Nine mist nozzles are screwed through a robot's domed plastic head, and each needs a seal on the inside. The nozzle's M36 thread passes a 36.5 mm hole in the dome; behind it, a flange 52 mm across faces the dome's inner side. Because the dome is curved and the nozzle screws home on its own stop, the gap between them runs from about 3.5 mm near the hole to 3.1 mm at the flange's rim, plus or minus what the formed wall varies. Hydrogen peroxide mist and drips must not get through. That makes 2,700 seals a year.

The gap is uneven and no screw can be tightened to close it, so the seal itself has to be soft and thick. Closed-cell polyethylene foam, 5 mm thick, is squeezed by 30% near the hole and by 39% at the rim. That leaves it room to follow a wall that comes out thinner or thicker. Closed cells do not soak up peroxide.

It is a flat ring. The 37 mm bore slips over the thread without catching, and the 52 mm outside uses the flange's full width, which gives a sealing band 7.5 mm wide.

A flat ring is what a steel-rule die cuts in one stroke, with a cheap tool and clean edges at 2,700 a year. It has no right or wrong side when it is fitted.

The part in build123d (millimetres):

```python
"""Nozzle gasket."""

from build123d import *

CUT = Mode.SUBTRACT


def on(frames, places):
    return [frame * place for frame in frames for place in places]


NOZZLE_THREAD = 36
FOAM_T = 5


def barrel(d, z0, z1, places=(Pos(),), mode=Mode.ADD):
    with Locations(on(places, [Pos(0, 0, (z0 + z1) / 2)])):
        Cylinder(d / 2, abs(z1 - z0), mode=mode)


SEAT_OUTSIDE = [(10.5, -20), (10.5, -12), (26, -12), (26, -7), (17, -7), (17, -4), (NOZZLE_THREAD / 2, -4), (NOZZLE_THREAD / 2, 3.8), (17.3, 4.5), (12.4, 4.5), (12.4, 6.5)]
bore = NOZZLE_THREAD + 1
outside = 2 * SEAT_OUTSIDE[3][0]
thickness = FOAM_T

with BuildPart() as ring:
    barrel(outside, 0, thickness)
    barrel(bore, 0, thickness, mode=CUT)

result = ring.part
```
